This pinion sits on the shaft of a servo motor and drives the swing of a heavy robot. The shaft is 35 mm across and ends 70 mm from the motor's flange, the datum. Its key is 10 mm wide, stands 3 mm above the shaft and lies between 24.5 and 66.5 mm. The wheel that it drives has 116 teeth of module 2.5, case-hardened and ground, from 42 to 70 mm, at a centre distance of 175. Torque is 32 N m continuous and 85 N m at peak, reversing all day, at up to 3,000 rpm in oil. The pocket round it is 75 mm across and 77 deep. Nothing may work loose, since the shaft's end can't be reached once the motor is fitted. 400 a year are made.

The wheel and the centre distance leave 24 teeth. At 3,000 rpm they run at 9.4 m/s and carry 2.8 kN at peak, so I hob them in 16MnCr5, case-harden them and grind the flanks.

The face is 32 mm, from 40 to 72 mm off the flange. That covers the wheel's 28 mm with 2 mm to spare at each end, so small errors in depth don't shorten the contact.

A key alone would hammer under reversing torque. The bore is therefore 0.03 mm smaller than the shaft, and the pinion goes on warm. With friction of 0.12 the fit holds about 350 N m before the keyway's share is taken off, four times the peak, and it also keeps the pinion from creeping along the shaft. The keyway is 0.07 mm wider than the key so that the warm pinion slides over it. Over the keyway's corners about 5.5 mm of steel remain under the tooth roots, which is over two modules.

The part in FreeCAD (millimetres):

```python
"""Axis 1 pinion."""

import math

import FreeCAD as App
import Part
from FreeCAD import Vector

TIGHT = 0.015  # on the radius of a pressed seat
KEYWAY_ROOM = 0.07  # on the width of a hub's keyway, DIN 6885 D10, so that the warm hub slides over its key


def polar(r, angle, z):
    return Vector(r * math.cos(math.radians(angle)), r * math.sin(math.radians(angle)), z)


module, teeth = 2.5, 24
z0, z1 = 40, 72  # along the motor's shaft
tip = module * (teeth / 2 + 1)
root = module * (teeth / 2 - 1.25)
backlash = 0.04 * module

# Involute teeth, 20 degrees, with a tooth on +x
pitch = module * teeth / 2
base = pitch * math.cos(math.radians(20))


def involute(r):
    return math.sqrt(max((r / base) ** 2 - 1, 0)) - math.acos(min(base / r, 1))


def half(r):
    return math.degrees((math.pi * module / 2 - backlash) / (2 * pitch) + involute(pitch) - involute(r))


step, edges = 360 / teeth, []
radii = [base + (tip - base) * share for share in (0, 0.1, 0.3, 0.62, 1)]
for k in range(teeth):
    near, far = ([polar(r, k * step + side * half(r), z0) for r in (root, *radii)] for side in (-1, 1))
    edges += [
        Part.makeLine(near[0], near[1]),
        Part.Arc(near[1], near[2], near[3]).toShape(),
        Part.Arc(near[3], near[4], near[5]).toShape(),
        Part.Arc(near[5], polar(tip, k * step, z0), far[5]).toShape(),
        Part.Arc(far[5], far[4], far[3]).toShape(),
        Part.Arc(far[3], far[2], far[1]).toShape(),
        Part.makeLine(far[1], far[0]),
        Part.makeLine(far[0], polar(root, (k + 1) * step - half(root), z0)),
    ]
wheel = Part.Face(Part.Wire(edges)).extrude(Vector(0, 0, z1 - z0))

# Bore, chamfered at both ends
shaft = 35 - 2 * TIGHT
bore, chamfer = shaft / 2, 0.5
profile = Part.makePolygon([
    Vector(0, 0, z0),
    Vector(bore + chamfer, 0, z0),
    Vector(bore, 0, z0 + chamfer),
    Vector(bore, 0, z1 - chamfer),
    Vector(bore + chamfer, 0, z1),
    Vector(0, 0, z1),
    Vector(0, 0, z0),
])
wheel = wheel.cut(Part.Face(profile).revolve(Vector(0, 0, 0), Vector(0, 0, 1), 360))

# Keyway for a key to DIN 6885 A, on the +x side of a shaft
key_width, key_height, key_sunk = 10, 8, 5
reach = shaft / 2 - key_sunk + key_height + 0.3
width = key_width + KEYWAY_ROOM
wheel = wheel.cut(Part.makeBox(reach, width, z1 - z0, Vector(0, -width / 2, z0)))

result = wheel
Part.show(result)
```
